A 20 g toy quadcopter needs a bumper at each corner, which also keeps the motor in its pod. Datum: the motor's axis at floor level, x pointing away from the craft's centre.
- Motor: 6 mm diameter, upper face at z 17.3 mm, shaft 0.8 mm. It must be centred at the top and held down.
- Pod neck: z 12.5 to 14.8 mm, with six straight ribs 7.8 mm across. A key 1.4 mm wide stands on the −x side up to z 13.6 mm.
- Propeller: 36 mm, hub from z 18.5 mm, blades from z 21.4 mm, tips at about z 23 mm.
- A flat wall, met from any direction within 45° of x and with the craft leaning 30°, must touch the bumper before a blade.
- The canopy comes within 20.5 mm of the axis on the −x side.
- Fitted by pushing down, without tools or glue.
- 800,000 a year.

Only the outer quarter ever meets a flat wall, so a bow over 92° is enough, on a single spoke. At 24.5 mm radius and 17.4 mm height it lies below the blades and still leads the tips by about 3 mm at 30° of lean.

The collar has a 7.72 mm bore that presses on the neck's ribs. Above it the bore narrows to 5.95 mm over the motor's top, and a 0.7 mm cap with a 3.6 mm hole for the shaft holds the motor down. A slot 1.5 mm wide drops over the key, so the bow can't turn.

Polypropylene lets the bow bend and spring back, and lets the thin collar stretch over its seat. The spoke climbs from the collar to the bow, and the mould's parting climbs with it, so no slide is needed. There is no snap bead; the guard holds by grip alone.

CAD program (build123d, mm):

```python
"""Guard."""

import math
from functools import cache
from build123d import *

POD_H, POD_LIP, POD_LIP_HOLE = 18, 0.7, 3.6  # over the cap, which is part of the guard
POD_NECK_L = 2.3
COLLAR_BORE, CAP_BORE, CAP_SEAT_L = 7.72, 5.95, 1.4  # the guard's seats on the neck and on the top of the can
MOTOR_TOP = POD_H - POD_LIP
KEY_W = 1.4
KEY_TOP = 13.6
COLLAR_D, COLLAR_Z, COLLAR_H, CAP_D = 9.2, 12.5, 3.8, 7.5
NECK_TOP = COLLAR_Z + POD_NECK_L
GUARD_R, GUARD_Z, GUARD_SWEEP = 24.5, 17.4, 92
GUARD_ROWS = ((0, 1.25, 1.45), (0.2, 1.25, 1.45), (0.4, 1.25, 1.5), (0.6, 1.25, 1.6), (0.8, 1.25, 1.75), (0.93, 1.2, 1.7), (1, 0.7, 0.9))  # share of the half sweep, width, height
SPOKE_ROOT_W, SPOKE_W = 2.2, 1.3
SPOKE = ((4, 12.9, 16.2), (8, 13.5, 16.3), (12, 14.2, 16.6), (15.5, 15.7, 17.5), (19, 16.8, 18.2), (22, 16.85, 18.15), (GUARD_R, 16.85, 17.95))  # radius, underside, top


def tan(degrees):
    return math.tan(math.radians(degrees))


def polar(radius, degrees, across=0):
    c, s = math.cos(math.radians(degrees)), math.sin(math.radians(degrees))
    return (radius * c - across * s, radius * s + across * c)


def outline(points):
    return Wire.make_polygon([Vector(p) for p in points])


def peg(at, d, z0, z1, draft=0.0):
    """A round pin of diameter d at z0 that widens by its draft toward z1."""
    plane = Plane((*at, z0), z_dir=(0, 0, z1 - z0))
    wider = d / 2 + abs(z1 - z0) * tan(draft)
    return Solid.make_cone(d / 2, wider, abs(z1 - z0), plane) if draft else Solid.make_cylinder(d / 2, abs(z1 - z0), plane)


def block(x0, x1, y0, y1, z0, z1, draft=0.0):
    """A box with these sides at z0, which widens by its draft toward z1."""
    more = abs(z1 - z0) * tan(draft)
    ends = [outline([(x0 - m, y0 - m, z), (x1 + m, y0 - m, z), (x1 + m, y1 + m, z), (x0 - m, y1 + m, z)]) for z, m in ((z0, 0), (z1, more))]
    return Solid.make_loft(ends, ruled=True)


@cache
def make_guard():
    """About its motor's axis, with the spoke along +x. Its collar ends in a cap, which centres the motor's top and holds it down on the pod's ledges."""
    rings = []
    for share, width, height in [(-s, w, h) for s, w, h in GUARD_ROWS[:0:-1]] + list(GUARD_ROWS):
        a = share * GUARD_SWEEP / 2
        rings.append(Wire.make_ellipse(height / 2, width / 2, Plane((*polar(GUARD_R, a), GUARD_Z), x_dir=(0, 0, 1), z_dir=(*polar(1, a + 90), 0))))
    with BuildPart(mode=Mode.PRIVATE) as spoke:
        with BuildSketch(Plane.XZ):
            with BuildLine():
                under = Spline([(r, z) for r, z, _ in SPOKE])
                over = Spline([(r, z) for r, _, z in SPOKE])
                Line(under @ 0, over @ 0)
                Line(under @ 1, over @ 1)
            make_face()
        extrude(amount=SPOKE_ROOT_W, both=True)
        with BuildSketch():
            Polygon((0, -SPOKE_ROOT_W / 2), (GUARD_R + 1, -SPOKE_W / 2), (GUARD_R + 1, SPOKE_W / 2), (0, SPOKE_ROOT_W / 2), align=None)
        extrude(amount=POD_H + 1, mode=Mode.INTERSECT)
    with BuildPart() as guard:
        with BuildSketch(Plane.XY.offset(COLLAR_Z)):
            Circle(COLLAR_D / 2)
        extrude(amount=COLLAR_H)
        fillet(guard.edges().group_by(Axis.Z)[-1], 0.3)
        add(peg((0, 0), CAP_D, COLLAR_Z + COLLAR_H, POD_H, -1))
        fillet(guard.edges().group_by(Axis.Z)[-1], 0.7)
        add(spoke.part)
        add(Solid.make_loft(rings))
        add(peg((0, 0), COLLAR_BORE, 0, NECK_TOP + 0.2), mode=Mode.SUBTRACT)
        add(turned((0, NECK_TOP), (CAP_BORE / 2 + 0.4, NECK_TOP), (CAP_BORE / 2, MOTOR_TOP - CAP_SEAT_L), (CAP_BORE / 2, MOTOR_TOP - 0.2), (CAP_BORE / 2 - 0.2, MOTOR_TOP), (0, MOTOR_TOP)), mode=Mode.SUBTRACT)
        add(peg((0, 0), POD_LIP_HOLE, MOTOR_TOP, POD_H + 1, 4), mode=Mode.SUBTRACT)
        add(peg((0, 0), COLLAR_BORE, COLLAR_Z + 0.3, COLLAR_Z - 0.1, 25), mode=Mode.SUBTRACT)  # lead-in
        add(block(-COLLAR_D, 0, -KEY_W / 2 - 0.05, KEY_W / 2 + 0.05, 0, KEY_TOP + 0.15), mode=Mode.SUBTRACT)
    return guard.part


def turned(*profile):
    """A round part from its half section (radius, height)."""
    with BuildPart(mode=Mode.PRIVATE) as part:
        with BuildSketch(Plane.XZ):
            Polygon(*profile, align=None)
        revolve(axis=Axis.Z)
    return part.part


result = make_guard()
```
